- 800 a year, two in each robot arm. Each takes the torque of a small servo motor to a parallel shaft.
- Belt: HTD 270-5M-9, ratio 1:1, centres 75 mm.
- Datum: the motor's flange face. The belt runs from 20.5 to 29.5 mm out.
- Motor shaft: 14 mm, with a 5 mm key 20 mm long; shoulder at 4 mm, end at 30 mm, M5 thread in the end for a 22 mm washer.
- The other pulley guides the belt on the side away from the motor only.
- Motor and pulley go in together; the pulley passes through a slot 56 mm wide.
- Load: 3.8 Nm at peak, reversing, up to 4,400 rpm.
- Dry, closed housing.

A 270 mm belt on 75 mm centres leaves 120 mm for two equal pulleys, so each has 24 teeth. The key sees 3.8 Nm / 7 mm = 543 N. Over its 20 mm length that is under 20 MPa, so aluminium will do and keeps the inertia on the motor low. The pulley is turned from 6061-T6 bar, grooved and broached.

The toothed part is 11 mm wide for a 9 mm belt. One flange is enough: it stands on the motor's side, and the other pulley guards the far side. An open outer face also lets the belt slip on. The flange is 42 mm in diameter, 0.8 mm higher than the belt's back, and passes the 56 mm slot.

A 26 mm hub carries the teeth out to the belt's plane. The whole is 26.5 mm long on 26 mm of shaft, so the end washer clamps the pulley and not the shaft.

The model, in CadQuery:

```python
"""Motor pulley. z = 0 lies 19.5 mm out from the motor's flange face, and +z points toward the motor."""

import math
import cadquery as cq

EDGE = 0.3  # chamfer at both ends, outside and in the bore

# motor shaft
SHAFT = 14
KEY = 5
HUB_SLOT = SHAFT / 2 + KEY / 2 - 0.2

# A timing pulley with 24 HTD 5M grooves: its teeth lie from z = 0 down, its flange and hub above them.
TEETH = 24
D = 37
WIDTH = 11
FLANGE = 42
FLANGE_THICK = 1.5
HUB = 26
LENGTH = FLANGE_THICK + 14

# HTD 5M, ISO 13050
GROOVE_DEPTH = 2.2
GROOVE_RADIUS = 1.6
GROOVE_FLANK = 6
GROOVE_TIP = 0.5


def polar(radius, angle):
    return radius * math.cos(math.radians(angle)), radius * math.sin(math.radians(angle))


def groove_side():
    """One side of a belt groove on +x: the centre of the floor radius, the flank's two ends, the tip's middle and the tip's end."""
    along, across = cq.Vector(*polar(1, GROOVE_FLANK)), cq.Vector(*polar(1, 90 + GROOVE_FLANK))
    floor = cq.Vector(D / 2 - GROOVE_DEPTH + GROOVE_RADIUS, 0)
    beside = floor + across * (GROOVE_RADIUS + GROOVE_TIP)
    flank = math.sqrt((D / 2 - GROOVE_TIP) ** 2 - beside.dot(across) ** 2) - beside.dot(along)
    tip, start = beside + along * flank, floor + across * GROOVE_RADIUS
    outward = tip.normalized()
    middle = tip + (outward - across).normalized() * GROOVE_TIP
    return floor, start, start + along * flank, middle, tip + outward * GROOVE_TIP


# corners (radius, z), outside and then back down the bore
body = (
    cq.Workplane("XZ")
    .polyline(
        [
            (D / 2 - EDGE, -WIDTH),
            (D / 2, -WIDTH + EDGE),
            (D / 2, 0),
            (FLANGE / 2, 0),
            (FLANGE / 2, FLANGE_THICK),
            (HUB / 2, FLANGE_THICK),
            (HUB / 2, LENGTH - EDGE),
            (HUB / 2 - EDGE, LENGTH),
            (SHAFT / 2 + EDGE, LENGTH),
            (SHAFT / 2, LENGTH - EDGE),
            (SHAFT / 2, -WIDTH + EDGE),
            (SHAFT / 2 + EDGE, -WIDTH),
        ]
    )
    .close()
    .revolve(360, (0, 0, 0), (0, 1, 0))
)

floor, start, end, middle, rim = groove_side()
groove = (
    cq.Workplane("XY")
    .moveTo(start.x, -start.y)
    .threePointArc((floor.x - GROOVE_RADIUS, 0), (start.x, start.y))
    .lineTo(end.x, end.y)
    .threePointArc((middle.x, middle.y), (rim.x, rim.y))
    .lineTo(rim.x + 1, rim.y)
    .lineTo(rim.x + 1, -rim.y)
    .lineTo(rim.x, -rim.y)
    .threePointArc((middle.x, -middle.y), (end.x, -end.y))
    .close()
    .extrude(-WIDTH)
)
grooves = (
    cq.Workplane("XY")
    .polarArray(0, 0, 360, TEETH)
    .eachpoint(lambda loc: groove.val().moved(loc))
)

# A slot in the hub, along its +x side.
keyway = cq.Workplane("XY", origin=(0, 0, -WIDTH)).box(
    HUB_SLOT, KEY, WIDTH + LENGTH, centered=(False, True, False)
)

result = body.cut(grooves).cut(keyway)
```
